- Sits on top of a sliding mast and keeps it from dropping out of its carriage: a buffer under its overhang meets a fixed striker.
- Datum: the mast's axis and the top of its cap. The cap is 96 mm square and 10 mm thick, with four M8 threads on a 50 mm square and a 14 mm hole in the middle.
- Buffer: 50 mm across, with an M10 stud 20 mm long, hanging 95 mm behind the axis.
- Worst load: the drive pushes the loaded mast down onto the buffer, 10.3 kN upward on this part.
- A crane lifts the mast, about 1.1 kN, by an M12 eye on its axis.
- It must come off again. In assembly it goes on after the guide blocks, though they would also slide past its front edge.
- Indoors; 60 a year.

The buffer tries to lever this part off the cap. The weakest section is at the rear pair of screws, 70 mm from the buffer's axis. In 20 mm S235 plate, 90 mm wide less two 9 mm holes, the stress is 10 300 x 70 / 4800 = 150 MPa. A 15 mm plate would reach about 267 MPa and yield. The 20 mm also gives the buffer's stud a thread along its whole length.

One flat plate does everything, so I cut it by laser: 90 x 170 mm with 12 mm corners. It reaches 120 mm behind the axis, just to the buffer's edge, so the buffer's whole back is supported.

All six holes are drilled after cutting, because 9 mm is under half the plate's thickness, too small for a sound laser-cut hole. The four screw holes stay plain, and the M10 and M12 threads are tapped. The eye's thread sits on the mast's axis, so the mast hangs nearly plumb from the crane.

The model, in FreeCAD:

```python
"""Top stop."""

import FreeCAD as App
import Part
from FreeCAD import Vector

LUG_T = 20
MAST = 100
TOP_STOP_W = 90
TOP_STOP_SCREWS = 50
EYE_M = 12
BUFFER_M = 10
BUFFER_OUT = 45
MAST_LUG_L = 70
CLEARANCE = {4: 4.5, 5: 5.5, 6: 6.6, 8: 9, 12: 13.5, 16: 17.5, 20: 22}  # ISO 273


def row(count, pitch, middle=0):
    return [middle + (k - (count - 1) / 2) * pitch for k in range(count)]


def square(wide, high=None, at=(0, 0)):
    return [(at[0] + x, at[1] + y) for x in row(2, wide) for y in row(2, high or wide)]


def circles(points, d):
    return [Part.makeCylinder(d / 2, LUG_T, Vector(x, y, 0)) for x, y in points]


stop = Part.makeBox(TOP_STOP_W, MAST + MAST_LUG_L, LUG_T, Vector(-TOP_STOP_W / 2, -MAST / 2, 0))
corners = [e for e in stop.Edges if abs(e.CenterOfMass.z - LUG_T / 2) < 0.01 and e.BoundBox.ZLength > LUG_T / 2]
stop = stop.makeFillet(12, corners)

holes = circles(square(TOP_STOP_SCREWS), CLEARANCE[8])
holes += circles([(0, MAST / 2 + BUFFER_OUT)], BUFFER_M)
holes += circles([(0, 0)], EYE_M)

result = stop.cut(holes)
Part.show(result)
```
